The forearm of a surgeon, in a gown and up to 80 mm wide, rests in this part while an arm support holds it still. It carries 45 N: the arm and an instrument.

Distances run along the forearm from a point abreast of the elbow's axis. Underneath is a flat metal tray, 34 mm wide, which ends at 125 mm. It has M3 threads on its midline at 30 and 110 mm. Inside goes a 6 mm foam liner. Two straps, 25 mm wide, cross the top at 115 and 150 mm and need somewhere to grip on both sides: they hold on hook tape, which is glued to the shell's outside. A soft band, from 48 to 82 mm, wraps right round the arm near the elbow.

The elbow bends to 130°, so nothing stiff may stand up beside it. The surface is wiped with disinfectant. We make 30 a year.

Support is needed under the whole forearm, but side walls only where the straps pull. So the shell starts near the elbow as a narrow tongue and widens into a trough towards the wrist.

One 2.5 mm acrylic-PVC sheet does this: cut flat, then bent hot over a simple form. It is tough, and 30 a year need no mould. Because it curves one way only, the sheet isn't stretched.

Polycarbonate is tough too, but many hospital disinfectants crack it when it is under stress, as it would be here from bending, screws and straps, and a cracked shell could drop the arm. Acrylic-PVC resists these disinfectants and is about as stiff.

The section has a 16 mm flat that sits on the tray, then a 45 mm radius and 9 mm of straight side each way. Inside the liner that leaves 91 mm, room for 80 mm with the gown.

Along the midline it runs from 36 mm behind the elbow's axis to 175 mm ahead. The side walls' upper edges run only from about 98 to 168 mm, which covers both straps (102 to 163 mm) and leaves the elbow and most of the band free. Two 3.4 mm holes match the tray.

The part in build123d (millimetres):

```python
"""Cuff shell. z runs along the forearm from abreast of the elbow's axis; the trough opens toward +y, and y = 0 is midway through the sheet on the tray."""

import math
from functools import cache
from build123d import *

CLEAR = {2: 2.4, 2.5: 2.9, 3: 3.4, 4: 4.5, 5: 5.5}
TRAY_SCREW_X = (30, 110)
SHELL_T = 2.5  # acrylic-PVC sheet, which resists hospital disinfectants
SHELL_FLAT, SHELL_R, SHELL_SIDE = 8, 45, 9  # 91 inside the liner, for a man's gowned forearm
SHELL_ROUTE = [SHELL_FLAT, (SHELL_R, 90), SHELL_SIDE]
SHELL_ROWS = [(0, -36, 175), (14, -32, 175), (32, 20, 175), (54, 80, 173), (87.5, 98, 168)]
FOAM_T = 4
FACING_T = 0.5
BINDING_W = 7
FACING_OUT = (FOAM_T + FACING_T) / 2
Y = Vector(0, 1, 0)
Z = Vector(0, 0, 1)
SIDES = (-1, 1)
DOWN = (Align.CENTER, Align.CENTER, Align.MAX)


def polar(r, angle):
    return Vector(r * math.cos(math.radians(angle)), r * math.sin(math.radians(angle)))


def spot(x, y, z, out=Z):
    """The mouth of a hole, and the place of its screw: +z points out of the work."""
    return Plane((x, y, z), z_dir=out).location


def drilled(spots, d, depth, lead=0.0):
    with Locations(*spots):
        Cylinder(d / 2, depth, align=DOWN, mode=Mode.SUBTRACT)
        if lead:
            Cone(d / 2, d / 2 + lead, lead, align=DOWN, mode=Mode.SUBTRACT)


def length_of(route):
    return sum(leg[0] * math.radians(abs(leg[1])) if isinstance(leg, tuple) else leg for leg in route)


def along(route, s, aside=0.0):
    """The place at length s on a route that leaves the origin along +x (mirrored for s < 0); bends turn toward +y."""
    point, heading, left = Vector(), 0.0, abs(s)
    for leg in route:
        run = min(left, length_of([leg]))
        left -= run
        if isinstance(leg, tuple):
            r = math.copysign(*leg)
            point += polar(r, heading + 90) - polar(r, heading + 90 + math.degrees(run / r))
            heading += math.degrees(run / r)
        else:
            point += polar(run, heading)
    way = math.copysign(1, s)
    return Pos(way * point.X, point.Y) * Rot(0, 0, way * heading) * Pos(0, aside)


def outside(route, by):
    """The route of a layer that lies outside another."""
    return [(leg[0] + by, leg[1]) if isinstance(leg, tuple) else leg for leg in route]


def further(route, s, by):
    """The length along that outer layer to the place over s."""
    marks = [length_of(route[:k]) for k in range(len(route) + 1)]
    turn = sum((min(abs(s), b) - a) / leg[0] for leg, a, b in zip(route, marks, marks[1:]) if isinstance(leg, tuple) and abs(s) > a)
    return s + math.copysign(turn, s) * by


def edges_at(rows, s):
    """Lower and upper edge of a cloth at length s: a smooth curve through its rows."""
    s = min(max(abs(s), rows[0][0]), rows[-1][0])
    k = max(i for i in range(len(rows) - 1) if rows[i][0] <= s)
    step = rows[k + 1][0] - rows[k][0]
    t, found = (s - rows[k][0]) / step, []
    for column in (1, 2):
        rates = [(b[column] - a[column]) / (b[0] - a[0]) for a, b in zip(rows, rows[1:])]
        slopes = [rates[0] * bool(rows[0][0]), *(2 * p * q / (p + q) if p * q > 0 else 0 for p, q in zip(rates, rates[1:])), rates[-1]]
        found.append((1 + 2 * t) * (1 - t) ** 2 * rows[k][column] + t * t * (3 - 2 * t) * rows[k + 1][column] + step * t * (1 - t) * ((1 - t) * slopes[k] - t * slopes[k + 1]))
    return found


class Cloth:
    """A flat-cut panel laid along a route. hand -1 mirrors it; inset draws its edges in; holes are (length along, z, diameter); hem is the width of an edge binding, which the shell doesn't have."""

    def __init__(self, route, rows, t, symmetric=False, hand=1, inset=0, holes=(), hem=BINDING_W):
        self.route, self.rows, self.t, self.symmetric, self.hand, self.inset, self.holes, self.hem = route, rows, t, symmetric, hand, inset, holes, hem
        self.start, self.end = (-rows[-1][0] if symmetric else rows[0][0]) + inset, rows[-1][0] - inset

    def edges(self, s):
        low, high = edges_at(self.rows, s)
        return sorted((self.hand * (low + self.inset), self.hand * (high - self.inset)))

    def stations(self, step):
        count = math.ceil((self.rows[-1][0] - self.rows[0][0]) * (1 + self.symmetric) / step)
        return [self.start + (self.end - self.start) * k / count for k in range(count + 1)]

    def rim(self, aside):
        """Lower edge, far end, upper edge and near end, in the layer at that distance from the middle."""
        stations = self.stations(min(*(leg[0] / 9 for leg in self.route if isinstance(leg, tuple)), *((b[0] - a[0]) / 5 for a, b in zip(self.rows, self.rows[1:]))))
        low, high = ([(along(self.route, s, aside) * Pos(0, 0, self.edges(s)[k])).position for s in stations] for k in (0, 1))
        return [Edge.make_spline(low, parameters=stations), Edge.make_line(low[-1], high[-1]), Edge.make_spline(high, parameters=stations), Edge.make_line(low[0], high[0])]

    def trimmed(self, inset):
        return Cloth(self.route, self.rows, self.t, self.symmetric, self.hand, inset)

    def facing(self):
        """A facing for foam panels; the shell has none."""
        longer = lambda s: further(self.route, s, FACING_OUT)
        return Cloth(outside(self.route, FACING_OUT), [(longer(s), *edges) for s, *edges in self.rows], FACING_T, self.symmetric, self.hand, BINDING_W, [(longer(s), *rest) for s, *rest in self.holes])


def lofted(pairs):
    """The solid that ruled faces between pairs of edges shut in."""
    solid = Solid(Shell([Face.make_surface_from_curves(a, b) for a, b in pairs]))
    return solid if solid.volume > 0 else Solid(solid.wrapped.Reversed())


def punched(cloth):
    for s, z, d in cloth.holes:
        drilled([along(cloth.route, s) * spot(0, cloth.t, z, Y)], d, 2 * cloth.t)


def cut_panel(cloth):
    back, front = (cloth.rim(s * cloth.t / 2) for s in SIDES)
    with BuildPart() as p:
        add(lofted([*zip(back, front), back[::2], front[::2]]))
        punched(cloth)
    return p.part


SHELL = Cloth(SHELL_ROUTE, SHELL_ROWS, SHELL_T, symmetric=True, holes=[(0, x, CLEAR[3]) for x in TRAY_SCREW_X])


@cache
def make_cuff_shell():
    return cut_panel(SHELL)


result = make_cuff_shell()
```
